A hollow robot arm has a round hand hole, 90 mm across, through which a fitter reaches a cable clamp. It needs a removable cover against dust and knocks. Measured from the shoulder axis along the arm's centre line, the hole is centred at 195 mm. Four M6 threads, 12 mm deep, lie 63 mm either side of the line at 135 and 254 mm. The machined face around them is about 160 mm wide and runs from 115 to 270 mm, where the raw casting steps up by 5 mm. Nothing loads the cover except a hand or a passing hose. The yearly quantity is 200.

Nothing here calls for a fold or a rib, so the cover is a flat plate, laser-cut from DC01 steel. At 3 mm it stays flat between screws up to 126 mm apart and takes a leaning hand.

It measures 148 × 145 mm. That leaves 11 to 13 mm of metal outside each screw's centre and laps the hand hole by at least 27 mm all round. Its upper edge ends 3 mm before the step in the casting, so it lies flat on the machined face. The corners are rounded to 8 mm, and the 6.6 mm holes let all four M6 screws start without force. The plate is tumbled to break its edges, then powder coated.

The model, in build123d:

```python
"""Arm root cover."""

import math
from collections import namedtuple
from build123d import *

Holes = namedtuple("Holes", "name side level spots d depth kind through sunk cone turned tilted", defaults=("drill", False, None, 0, 0, 0))  # sunk: counterbore d, depth; cone: countersink d; turned: about z; tilted: about y
Seat = namedtuple("Seat", "name side level spot size depth fit", defaults=(False,))  # size: d, or width, height, corner radius
Flat = namedtuple("Flat", "name side level spot size over hole root tilted", defaults=(8, 0, 0, 0))  # over: how high the metal is cleared above it; root: radius at the foot of its wall
Groove = namedtuple("Groove", "name side level spot size wide deep")  # in a face; size: its middle line
Panel = namedtuple("Panel", "corners holes windows flanges", defaults=((), (), ()))  # corners: x, y and a radius; holes: x, y, d


def mirrored(*spots):
    return [(way * x, y) for x, y in spots for way in (1, -1)]


def oblong(x0, y0, x1, y1, radius=0):
    return [(x0, y0, radius), (x1, y0, radius), (x1, y1, radius), (x0, y1, radius)]


def sized(spots, d):
    return [(x, y, d) for x, y in spots]


PITCH = {4: 0.7, 5: 0.8, 6: 1, 8: 1.25, 10: 1.5, 12: 1.75, 16: 2}
TAP_DRILL = {4: 3.3, 5: 4.2, 6: 5, 8: 6.8, 10: 8.5, 12: 10.2, 16: 14}
CLEAR = {4: 4.5, 5: 5.5, 6: 6.6, 8: 9, 10: 11, 12: 13.5, 20: 24}
LEAD = 0.5  # lead-in chamfer
CENTRE = (0, 0)
LID_T = 3
ROOT_SPOTS = mirrored((63, 135), (63, 254))
ROOT_COVER = Panel(oblong(-74, 122, 74, 267, 8), sized(ROOT_SPOTS, CLEAR[6]))


def site(side, level, spot=CENTRE):
    """A place on a face, with its z out of the metal."""
    k = "XYZ".index(side[1])
    origin, normal = list(spot), [0, 0, 0]
    origin.insert(k, level)
    normal[k] = 1 if side[0] == "+" else -1
    return Location(Plane(origin, x_dir=(0, 1, 0) if k == 0 else (1, 0, 0), z_dir=normal))


def mouth_of(holes, spot=None):
    return Rot(0, holes.tilted, holes.turned) * site(holes.side, holes.level, spot or holes.spots[0])


def outline(corners, plane=Plane.XY):
    """A sketch through corners (x, y) or (x, y, radius)."""
    with BuildSketch() as sketch:
        with BuildLine():
            Polyline([c[:2] for c in corners], close=True)
        make_face()
        for x, y, *radius in corners:
            if radius and radius[0]:
                fillet(sketch.vertices().sort_by_distance((x, y, 0))[0], radius[0])
    face = sketch.face()
    return plane * (face if face.normal_at().Z > 0 else -face)


def patch(size):
    """A sketch of a circle, or of an oblong with round corners."""
    with BuildSketch() as sketch:
        RectangleRounded(*size) if isinstance(size, tuple) else Circle(size / 2)
    return sketch.face()


def drill_depth(holes):
    """How deep the drill's full diameter goes."""
    return holes.depth + (0.5 if holes.through else {"drill": 0, "ream": 0.5, "tap": 2 * PITCH.get(holes.d, 0)}[holes.kind])


def hole_profile(holes):
    r, deep = holes.d / 2, drill_depth(holes)
    core = r if holes.through else {"drill": r, "ream": r - 0.1, "tap": TAP_DRILL.get(holes.d, 0) / 2}[holes.kind]
    mouth = [(holes.sunk[0] / 2, 0), (holes.sunk[0] / 2, -holes.sunk[1]), (r, -holes.sunk[1])] if holes.sunk else [(holes.cone / 2, 0), (r, r - holes.cone / 2)] if holes.cone else [(r, 0)]
    step = [(r, -holes.depth), (core, -holes.depth)] if core < r else []
    return [(0, 0), *mouth, *step, (core, -deep), (0, -deep - (0 if holes.through else core / math.tan(math.radians(59))))]


def machine(cuts):
    """Cuts faces, seats and holes into the piece being built."""
    tools = []
    for cut in cuts:
        if isinstance(cut, Holes):
            tools += [spun(hole_profile(cut), mouth_of(cut, spot)) for spot in cut.spots]
        elif isinstance(cut, Groove):
            outer, inner = (patch((cut.size[0] + w, cut.size[1] + w, cut.size[2] + w / 2) if isinstance(cut.size, tuple) else cut.size + w) for w in (cut.wide, -cut.wide))
            tools.append(site(cut.side, cut.level, cut.spot) * Solid.extrude(Face(outer.outer_wire(), [inner.outer_wire()]), (0, 0, -cut.deep)))
        elif isinstance(cut, Flat):
            room = Solid.extrude(patch(cut.size), (0, 0, cut.over))
            tools.append(Rot(0, cut.tilted, 0) * site(cut.side, cut.level, cut.spot) * (room.fillet(cut.root, room.edges().group_by(Axis.Z)[0]) if cut.root else room))
        elif isinstance(cut, Seat) and cut.fit and isinstance(cut.size, tuple):
            wide, long, r = cut.size
            rims = [Pos(0, 0, -deep) * patch((wide + 2 * more, long + 2 * more, r + more)).outer_wire() for deep, more in ((0, LEAD), (LEAD, 0), (cut.depth, 0))]
            tools.append(site(cut.side, cut.level, cut.spot) * Solid.make_loft(rims, ruled=True))
        elif isinstance(cut, Seat) and cut.fit:
            r = cut.size / 2
            tools.append(spun([(0, 0), (r + LEAD, 0), (r, -LEAD), (r, -cut.depth), (0, -cut.depth)], site(cut.side, cut.level, cut.spot)))
        else:
            tools.append(site(cut.side, cut.level, cut.spot) * Solid.extrude(patch(cut.size), (0, 0, -cut.depth)))
    if tools:
        add(tools, mode=Mode.SUBTRACT)


def spun(corners, place=Location()):
    """A round body through corners (r, z, radius) about the z of a place."""
    return place * Solid.revolve(outline(corners, Plane.XZ), 360, Axis.Z)


def panel_sketch(panel):
    openings = [Pos(x, y) * patch(d) for x, y, d in panel.holes] + [outline(window) for window in panel.windows]
    return Face(outline(panel.corners).outer_wire(), [opening.outer_wire() for opening in openings])


def flange_root(flange):
    """Where a bend begins: x along the bend, y out of the panel."""
    (x0, y0), (x1, y1) = flange.start, flange.end
    return Pos(x1, y1) * Rot(0, 0, math.degrees(math.atan2(y0 - y1, x0 - x1)))


def bend_centre(flange, thickness):
    return Pos(0, 0, thickness * (1 + flange.radius if flange.angle > 0 else -flange.radius))


def folded(flange, thickness):
    """Where a flange's own panel lies."""
    centre = bend_centre(flange, thickness)
    return flange_root(flange) * centre * Rot(flange.angle, 0, 0) * centre.inverse()


def fold(panel, thickness, place=Location()):
    """Adds a panel and its flanges."""
    extrude(place * panel_sketch(panel), thickness, dir=Plane(place).z_dir)
    for flange in panel.flanges:
        root = place * flange_root(flange)
        hinge = Plane(root * bend_centre(flange, thickness))
        edge = root * outline(oblong(0, 0, math.dist(flange.start, flange.end), thickness), Plane.XZ)
        revolve(edge, Axis(hinge.origin, hinge.x_dir * flange.angle), abs(flange.angle))
        fold(flange.panel, thickness, place * folded(flange, thickness))


panel = ROOT_COVER
thickness = LID_T
cuts = ()

with BuildPart() as part:
    fold(panel, thickness)
    machine(cuts)

result = part.part
```
